Two quadcopter arms, each 6 mm thick, meet at the aircraft's centre line on a floor plate, and this piece holds them down from above. With x from the centre line and y from the midpoint between the motors, the arms' M3 screws come up at ±14, -78.4 and ±33, -78. The inner pair goes on into posts, 6 mm square, that stand on this piece and carry the deck. The outer pair ends here and needs a thread. The arm roots occupy y = -92.5 to -69 and leave the body at x = ±38. Each motor is 95 mm beyond that edge along its arm and lifts with 22 N, while the root reaches 39 mm inside it. Yearly need: 1,500.

When a motor lifts, its arm pivots on this plate's outer edge and its inner end presses on the floor. The edge takes 22 x (95 + 39) / 39 = 76 N from each arm, so the plate must reach right out to x = ±38 and be stiff between screws and edge.

I make it one plate across both arms, 76 mm wide and about 24 mm from front to rear. One plate is also quicker to cut and fit than two. It is routed from 3 mm phenolic laminate, a flat outline that needs no tool.

The inner holes are 3.2 mm, so those screws pass through and draw the posts down onto the plate. The outer holes are 4.2 mm and take knurled M3 press nuts, since a thread cut in 3 mm of laminate would strip. The outline follows the arm roots, with outside corners rounded to 0.8 mm.

The part in build123d (millimetres):

```python
"""Front clamp plate."""

import math
from build123d import *

CLAMP_T = 3
M3_HOLE = 3.2
PRESS_NUT_HOLE = 4.2
ROUTED_R, EDGE_R = 1.3, 0.8                   # inside and outside corners of the routed plates
FRONT_BOLT = (33, -78)
FRONT_POST = (14, -78.4)
FRONT_CLAMP_OUTLINE = [(9, -89.5), (12, -92.8), (29, -92.3), (35, -90.8), (37.5, -87), (38, -75.5), (36, -72.5), (24, -71.5), (18, -69)]


def across(half):
    """A whole outline from its half at +x."""
    return [*half, *[(-x, y) for x, y in reversed(half)]]


def pair(*points):
    """Each point and its mirror image on the right side."""
    return [(side * x, *rest) for x, *rest in points for side in (1, -1)]


def profile(points, outside=0.0, inside=0.0, plane=Plane.XY):
    """A polygon on a plane, its outside and inside corners rounded."""
    corners = [Vector(p) for p in points]
    if sum(a.cross(b).Z for a, b in zip(corners, corners[1:] + corners[:1])) < 0:
        corners.reverse()
    bends = []                                            # where each corner's arc starts and ends, and its radius
    for a, b, c in zip(corners[-1:] + corners, corners, corners[1:] + corners[:1]):
        into, out = (b - a).normalized(), (c - b).normalized()
        turn = math.atan2(into.cross(out).Z, into.dot(out))
        radius = (outside if turn > 0 else inside) if abs(turn) > 0.05 else 0
        reach = radius * math.tan(abs(turn) / 2)
        bends.append((b - into * reach, b + out * reach, math.copysign(radius, -turn)))
    with BuildSketch(plane) as sketch:
        with BuildLine():
            for (start, end, radius), following in zip(bends, bends[1:] + bends[:1]):
                if radius:
                    RadiusArc(start, end, radius)
                Line(end, following[0])
        make_face()
    return sketch.sketch


outline = FRONT_CLAMP_OUTLINE
post = FRONT_POST
bolt = FRONT_BOLT

with BuildPart() as plate:
    extrude(profile(across(outline), EDGE_R, ROUTED_R), CLAMP_T)
    with Locations(*pair(post)):
        Hole(M3_HOLE / 2)
    with Locations(*pair(bolt)):
        Hole(PRESS_NUT_HOLE / 2)

result = plate.part
```
